The floor of a blower housing carries the motor and wheel (2.2 kg) and some electrics beneath, for 500 units a year. From the motor's axis (x right, y back), the motor has four M4 holes on a 58 mm circle and a 24 mm cable boss. The housing's wall stands on the floor: its outside is straight at x = 134, then follows a 122 mm radius about (12, 0) at the back and 96 mm about (−14, −3) at the left and front, to a mouth at y = −126, from x = 52 to 134. Below hang a circuit board on four M3 points, 95 × 55 mm apart about (12, 68), and a capacitor 30 mm across and 55 long with an M8 end stud, lying along x at the left. A nut socket needs a clear way 16 mm wide upward at (34, −105).

One sheet can hold everything, with the electrics reached from below. It is 1.5 mm DC01, laser cut, welded to the wall and powder coated. The outline follows the wall with at least 4 mm outside it for the weld.

- The motor gets four 4.5 mm holes and a 24.6 mm hole for its boss.
- Four 4.2 mm holes take clinched standoffs for the board.
- A notch of 8 mm radius in the front edge lets the socket past.
- A tab 30 mm wide folds down 32 mm at the left. Its 8.5 mm hole is 18.5 mm below the sheet, so the 30 mm can lies flat under the floor with 3.5 mm to spare.

The tab is the only fold, and it replaces a separate bracket.

The part in FreeCAD (millimetres):

```python
"""Scroll bottom."""

import math

import FreeCAD as App
import Part
from FreeCAD import Vector

SKIN = 1.2
PLATE = 1.5
THICK = 2
M4_CLEAR = 4.5
M8_CLEAR = 8.5
M3_STANDOFF = 4.2
BODY = 320
INSIDE = BODY - 2 * SKIN
OUTLET_GAP = 5.5
FAN = (15, -25)
MOTOR_PCD = 58
LEAD_BOSS_D = 24
SCROLL_X = 133
SCROLL_R1 = 121
SCROLL_R2 = 95
SCROLL_LAND = 6
MOUTH_X = 44
MOUNTS = ((-88, -92), (34, -105), (112, 100), (-88, 100))
SOCKET_ROOM = 16
MOUTH_Y = -INSIDE / 2 + OUTLET_GAP + THICK - FAN[1]
BOARD = (12, 68)
BOARD_PITCH = (95, 55)
CAPACITOR_DROP = 18.5
BRACKET_X, BRACKET_W, BRACKET_H = -119, 30, 32  # the capacitor's tab

DIAGONAL = math.sqrt(0.5)


def scroll_plate():
    """The scroll's outline, with a land for the weld."""
    right, big = SCROLL_X + SCROLL_LAND, SCROLL_R1 + SCROLL_LAND
    small = SCROLL_R2 + 2 * SCROLL_LAND
    left = right - 2 * big
    start = Vector(right, 0, 0)
    middle = Vector(left, 0, 0)
    end = Vector(left + small, -small, 0)
    big_arc = Part.Arc(start, Vector(right - big, big, 0), middle)
    small_arc = Part.Arc(
        middle,
        Vector(left + small - small * DIAGONAL, -small * DIAGONAL, 0),
        end,
    )
    mouth = Part.makePolygon([
        end,
        Vector(MOUTH_X, -small, 0),
        Vector(MOUTH_X, MOUTH_Y, 0),
        Vector(right, MOUTH_Y, 0),
        start,
    ])
    return Part.Face(Part.Wire([big_arc.toShape(), small_arc.toShape(), mouth]))


def hole(x, y, diameter):
    """A cutter through the plate."""
    return Part.makeCylinder(diameter / 2, PLATE, Vector(x, y, 0))


root = BRACKET_X + 2 * PLATE
side = -BRACKET_W / 2
outer_start = Vector(root, side, PLATE)
outer_end = Vector(BRACKET_X, side, -PLATE)
inner_start = Vector(BRACKET_X + PLATE, side, -PLATE)
inner_end = Vector(root, side, 0)
outer_bend = Part.Arc(
    outer_start,
    Vector(root - 2 * PLATE * DIAGONAL, side, -PLATE + 2 * PLATE * DIAGONAL),
    outer_end,
)
inner_bend = Part.Arc(
    inner_start,
    Vector(root - PLATE * DIAGONAL, side, -PLATE + PLATE * DIAGONAL),
    inner_end,
)
tab = Part.makePolygon([
    outer_end,
    Vector(BRACKET_X, side, PLATE - BRACKET_H),
    Vector(BRACKET_X + PLATE, side, PLATE - BRACKET_H),
    inner_start,
])
flange = Part.makePolygon([
    inner_end,
    Vector(0, side, 0),
    Vector(0, side, PLATE),
    outer_start,
])
bracket = Part.Face(
    Part.Wire([outer_bend.toShape(), tab, inner_bend.toShape(), flange])
).extrude(Vector(0, BRACKET_W, 0))
capacitor_hole = Part.makeCylinder(
    M8_CLEAR / 2, PLATE, Vector(BRACKET_X, 0, -CAPACITOR_DROP), Vector(1, 0, 0)
)

holes = [hole(0, 0, LEAD_BOSS_D + 0.6)]
for angle in (45, 135, 225, 315):
    a = math.radians(angle)
    holes.append(
        hole(MOTOR_PCD / 2 * math.cos(a), MOTOR_PCD / 2 * math.sin(a), M4_CLEAR)
    )
for x, y in MOUNTS:
    holes.append(hole(x, y, SOCKET_ROOM))
for i in (-0.5, 0.5):
    for j in (-0.5, 0.5):
        holes.append(
            hole(BOARD[0] + i * BOARD_PITCH[0], BOARD[1] + j * BOARD_PITCH[1], M3_STANDOFF)
        )
holes.append(capacitor_hole)

bottom = scroll_plate().extrude(Vector(0, 0, PLATE)).fuse(bracket).removeSplitter()
for cutter in holes:
    bottom = bottom.cut(cutter)

result = bottom.removeSplitter()
Part.show(result)
```
